- Conductor from a drive's power board to a wire clamp. Five a drive serve the motor's three phases and the brake resistor: 100,000 a year.
- Current: 39 A continuous, 58.5 A for 60 s.
- Datum: middle of the clamp, on the power board's face.
- Clamp: 11.4 wide inside and 11 long. It presses the wire against the conductor's underside, 13 above the board.
- Terminal block: supports at that height 6 to 7.8 either side of the middle, in a channel 10.3 wide. A boss with a 2.3 pilot hole stands 9.3 up from the middle.
- Board: 2 thick, with a plated slot 11.7 x 2.5 centred 18 up from the middle, for soldering.
- A comb tooth passes 15.2 above the board, 14 to 15.8 up from the middle.
- The wire may be pulled down with 100 N, and the solder joint must not carry it.

Current and solder decide the material: ETP copper, tinned. The part is a plain strip with one hole and one bend, so it is stamped.

- **Section:** 10 x 2, which runs at 39/20 = 2 A/mm². At the hole 13.8 mm² is left, giving 2.8 A/mm², and 4.2 during overload.
- **Flat length:** it starts 8 below the clamp's middle, so it lies on both supports and the clamp can't tip it.
- **Anchor hole:** 3.1, over the boss. A tapping screw there takes the wire's pull. Without it, 100 N acting 14 above the board would bend the leg at 100 x 14/6.7 = 210 N/mm² and work on the solder.
- **Leg:** bent at an inside radius of 2, one thickness. It goes through the board at full width and stands 2 beyond, so the whole 10 x 2 section is soldered and the current meets no narrow pin.

CAD program (OpenSCAD, mm):

```openscad
// Motor terminal. The origin is at the clamp's middle, on the conductor's underside, 13 above the board's face.
// Y runs up from the clamp's middle, Z away from the board.

$fn = 96;

POWER_T = 2;
BAR_W = 10;
BAR_T = 2;
BAR_END = 8;
BAR_LEG = 17;
// a screw holds each bar in the block, and keeps the wire's pull off the solder
ANCHOR_Y = 9.3;
ANCHOR_HOLE = 3.1;
SEAT = 13;
PIN_L = POWER_T + 2;
eps = 0.01;

function arc(centre, radius, from, to, steps = $fn / 4) =
    [for (i = [0 : steps])
        let (a = from + (to - from) * i / steps)
        centre + radius * [cos(a), sin(a)]];

// A strip along y that bends down at the leg to the tip, with that inside radius.
module bent_strip(end, leg, tip, thick, radius, wide) {
    centre = [leg - radius, -radius];
    rotate([90, 0, 90])
        linear_extrude(height = wide, center = true)
            polygon(concat(
                [[-end, 0], [-end, thick]],
                arc(centre, radius + thick, 90, 0),
                [[leg + thick, tip], [leg, tip]],
                arc(centre, radius, 0, 90)
            ));
}

difference() {
    bent_strip(BAR_END, BAR_LEG, -SEAT - PIN_L, BAR_T, BAR_T, BAR_W);
    translate([0, ANCHOR_Y, -eps])
        cylinder(d = ANCHOR_HOLE, h = BAR_T + 2 * eps);
}
```
